The rear half of a toy robot's hollow chest joins a front half on the upright plane through both shoulders; the front's rim has a rebate 0.8 mm deep inside a 0.65 mm lip. From the centre of the foot face, round end plates 33 mm across and 1.5 mm thick close the chest at 0 and 33 mm up, and removable arms turn on the shoulder axis 13 mm up, each with a socket 11.4 mm across whose floor lies 31.5 mm out; the arms' inner faces sweep past at 29 mm. A rod magnet, 6 × 8 mm, sits in each shoulder, pulls its arm with 3.3 N and must stay put under 110 N from above, an 850 mm drop and 1 kg falling 100 mm; 100,000 a year.

The shoulder pivots are moulded as half stubs, 11 mm across, on the shell itself. A separate stub with a magnet could break off and be swallowed. The price is that each rod lies on the seam, so its pocket gets a weld bead of its own. The pocket is 7 mm wide, too narrow for an 8 mm rod to turn over.

ABS, injection moulded with a 2 mm wall, leaves room for a tongue 1.2 mm thick and 0.8 mm high. It enters the front's rebate with 0.15 mm of play and carries a 0.3 mm bead for ultrasonic welding.

The drum's crease is about 28 mm in radius, 1 mm inside the arms' sweep. At each end a recess of 33.5 mm with a ledge takes the plate, which ties both halves across their seam. Ledge and rim are shallow cones of 4 degrees, so that the half shell leaves its mould. The seam's strength still has to be proved by drop tests.

CAD program (CadQuery, mm):

```python
"""Chest back. The origin is the centre of the foot face; x runs across, y up the figure and z to the rear, with the rim on z = 0 and the tongue below it."""

import math
import cadquery as cq

WALL = 1.5  # end plates
THICK_WALL = 2.0  # the chest's wall, which carries a step joint and deep ribs
DRAFT = 0.5  # degrees, on the pockets' walls and fins
CORE_DRAFT = 1  # degrees, on the ends of the stubs and of their bores
RIB = 0.95
FIN = 1.1
INNER_R, ROOT_R = 0.6, 0.4  # corners of the pockets, and roots inside the shell
PLAY = 0.15  # a side, between tongue and lip
LEAD_IN = 0.3  # chamfers of stubs and end plates
BEAD_H, BEAD_TIP, BEAD_FLANK = 0.3, 0.15, 30  # energy director of 60 degrees
TONGUE, STEP_H = 1.2, 0.8  # step joint of the chest, whose hollow halves meet in a seam at the sides
SEAM_END = 0.75  # at a stacking face the step turns in at this depth, so that its bead runs on under the end plate's
ROD_POCKET = (7, 8.5)
PLATE_R = 16.5  # a plate does not enter the small parts cylinder of EN 71-1, 31.7 across
CROWN = 0.15
PLATE_PLAY = 0.25  # a side; welding the halves together takes BEAD_H / 2 of it
SEAT_R, SEAT_T = 15.2, 1.1  # the ledge that a plate is welded on: its bore and thickness
SEAT_DRAFT = 4  # ledge and rim are shallow cones, which leave a half shell's mould
CHEST_H = 33
CHEST_FOOT, CHEST_HEM = (19, 0), (26.5, 3)
CHEST_CREASE, CHEST_TOP = (28, 25), (18.5, CHEST_H)
CHEST_EDGE_R = 2  # hem and crease
SHOULDER_H = 13  # above the chest's foot
STUB_D, STUB_END = 11, 31.5  # shoulder pivots
STUB_BORE = 6.8
STUB_ROOT_R = 1  # blend into the drum
SLOPE = math.tan(math.radians(DRAFT))
SEAT_SLOPE = math.tan(math.radians(SEAT_DRAFT))
BEAD_ROOT = BEAD_TIP + 2 * BEAD_H * math.tan(math.radians(BEAD_FLANK))
STEP_LIP = THICK_WALL - TONGUE - PLAY
TONGUE_LINE = THICK_WALL - TONGUE / 2
LEDGE = WALL + BEAD_H
PLATE_BEAD_R = PLATE_R - LEAD_IN - BEAD_ROOT
RECESS_R = PLATE_R + PLATE_PLAY
RIM_DEPTH = CROWN + BEAD_H  # the weld sinks a plate's edge flush with the rim
REACH = CHEST_CREASE[0]
CHEST_ENDS = [
    cq.Location((0, 0, 0), (0, 0, 1), 90),
    cq.Location((0, CHEST_H, 0), (0, 0, 1), -90),
]
POCKET_X = STUB_END - THICK_WALL


def inset(outline, by, least_r=0):
    """The outline drawn inward, with no corner tighter than least_r."""
    wire = outline.reset().wires().val().offset2D(-by - least_r)[0]
    if least_r:
        wire = wire.offset2D(least_r)[0]
    return cq.Sketch().face(wire)


def bead(outline, line, root, tip):
    """A ridge that follows the outline, line inside it."""
    ridge = (
        cq.Workplane("XY", origin=(0, 0, root))
        .placeSketch(inset(outline, line - BEAD_ROOT / 2, INNER_R))
        .extrude(tip - root, taper=BEAD_FLANK)
    )
    hollow = (
        cq.Workplane("XY", origin=(0, 0, tip))
        .placeSketch(inset(outline, line + BEAD_TIP / 2, BEAD_TIP + BEAD_ROOT / 2))
        .extrude(root - tip, taper=BEAD_FLANK)
    )
    return ridge.cut(hollow)


def rounded(length, width, r):
    return cq.Sketch().rect(length, width).vertices().fillet(r).reset()


def pocket(size, root):
    """Drafted walls round a magnet, which the block's wall shuts on the outside, and a fin that keeps it in the middle."""
    width, depth = size
    grow = SLOPE * root
    at_root = cq.Workplane("XY", origin=(POCKET_X, SHOULDER_H, root))
    at_edge = cq.Workplane("XY", origin=(POCKET_X, SHOULDER_H, 0))
    walls = at_root.placeSketch(
        rounded(2 * (depth + RIB + grow), width + 2 * (RIB + grow), INNER_R + RIB)
    ).extrude(-root, taper=DRAFT)
    inside = at_edge.placeSketch(rounded(2 * depth, width, INNER_R + grow)).extrude(root, taper=DRAFT)
    fin_h = root - width / 2
    fin = (
        cq.Workplane("XY", origin=(POCKET_X, SHOULDER_H, root))
        .rect(2 * depth + RIB, FIN + 2 * SLOPE * fin_h)
        .extrude(-fin_h, taper=DRAFT)
    )
    return walls.cut(inside).union(fin)


def pocket_bead(size, back, root, tip):
    """A closed ridge along the middle of a pocket's three walls; its fourth side lies back behind the face that the magnet bears on."""
    width, depth = size
    x0, x1 = POCKET_X - depth - RIB, POCKET_X + back + RIB / 2
    outline = cq.Sketch().push([((x0 + x1) / 2, SHOULDER_H)]).rect(x1 - x0, width + 2 * RIB)
    return bead(outline, RIB / 2, root, tip)


def half_turn(section):
    """Half a turn of the section about y."""
    side = section.reset().push([(CHEST_H, 0)]).rect(2 * CHEST_H, 4 * CHEST_H, mode="i").reset()
    return cq.Workplane("XY").placeSketch(side).revolve(180, (0, 0, 0), (0, -1, 0))


def across(corners):
    """A closed figure that is symmetric about x, from the (depth, radius) corners of one side."""
    points = [(depth, -r) for depth, r in corners] + corners[::-1]
    return points + points[:1]


def chest_section():
    side = [CHEST_FOOT, CHEST_HEM, CHEST_CREASE, CHEST_TOP]
    points = side + [(-x, y) for x, y in side[::-1]]
    return (
        cq.Sketch()
        .polygon(points + points[:1])
        .vertices(cq.selectors.BoxSelector((-30, 1, -1), (30, 30, 1)))
        .fillet(CHEST_EDGE_R)
        .reset()
    )


def shell_room():
    """The room inside the chest's section, which leaves a ledge at each end."""
    under = LEDGE + SEAT_T
    collar = across([(0, REACH), (under + SEAT_SLOPE * (REACH - SEAT_R), REACH), (under, SEAT_R)])
    room = inset(chest_section(), THICK_WALL, INNER_R).push(CHEST_ENDS).polygon(collar, mode="s")
    return inset(room, 0, ROOT_R)


def with_seats():
    """The chest's section, with the rim, recess and bore for a plate at each end."""
    mouth = across([
        (-WALL, REACH),
        (RIM_DEPTH + SEAT_SLOPE * (REACH - RECESS_R), REACH),
        (RIM_DEPTH, RECESS_R),
        (LEDGE - SEAT_SLOPE * (RECESS_R - PLATE_BEAD_R), RECESS_R),
        (LEDGE + SEAT_SLOPE * (PLATE_BEAD_R - SEAT_R), SEAT_R),
        (LEDGE + SEAT_T + WALL, SEAT_R),
    ])
    return chest_section().push(CHEST_ENDS).polygon(mouth, mode="s").reset()


def seam_line():
    """The outline that the step joint follows."""
    return chest_section().push(CHEST_ENDS).rect(2 * SEAM_END, 4 * REACH, mode="s").reset()


def stubs(d, end, lead_in=0):
    """Both shoulder stubs, or their bores, as one half round bar with drafted ends."""
    spare = 1  # the bar is trimmed to its drafted ends
    bar = (
        cq.Workplane("YZ", origin=(-end - spare, SHOULDER_H, 0))
        .circle(d / 2)
        .extrude(2 * (end + spare))
    )
    if lead_in:
        bar = bar.edges("%CIRCLE").chamfer(lead_in + spare)
    short = end - d * math.tan(math.radians(CORE_DRAFT))
    trim = (
        cq.Workplane("XZ")
        .polyline([(-end, 0), (end, 0), (short, d), (-short, d)])
        .close()
        .extrude(-CHEST_H)
    )
    return bar.intersect(trim)


def chest_room():
    """The inside of half the chest, round the pockets of its two rods."""
    rod_pocket = pocket(ROD_POCKET, CHEST_CREASE[0])
    room = (
        half_turn(shell_room())
        .union(stubs(STUB_BORE, STUB_END - THICK_WALL))
        .cut(rod_pocket)
        .cut(rod_pocket.mirror("YZ"))
    )
    outside = max(room.solids().vals(), key=lambda s: s.Volume())
    # the roots inside the pockets are drawn sharp
    roots = [e for e in outside.Edges() if e.geomType() == "BSPLINE" and e.Center().z > 10]
    return room.newObject(roots).fillet(ROOT_R)


chest = (
    half_turn(with_seats())
    .union(stubs(STUB_D, STUB_END, LEAD_IN))
    .edges()
    .filter(lambda e: e.geomType() == "BSPLINE")
    .fillet(STUB_ROOT_R)
    .cut(chest_room())
)

# a tongue stands on the rim and on the walls of the pockets, and carries the weld beads
levels = (-STEP_H, -STEP_H - BEAD_H)
ring = pocket_bead(ROD_POCKET, TONGUE / 2, *levels)
chest_seam = (
    seam_line()
    .push([(0, SHOULDER_H)])
    .rect(2 * STUB_END, STUB_BORE + 2 * THICK_WALL)
    .reset()
    .clean()
)
rim = chest.faces("|Z").faces("<Z").extrude(-(STEP_H + 2 * BEAD_H), combine=False)
tongue = (
    cq.Workplane("XY")
    .placeSketch(inset(chest_seam, STEP_LIP + PLAY))
    .extrude(-STEP_H)
    .union(bead(seam_line(), TONGUE_LINE, *levels))
    .union(ring)
    .union(ring.mirror("YZ"))
    .intersect(rim)
)

result = chest.union(tongue)
```
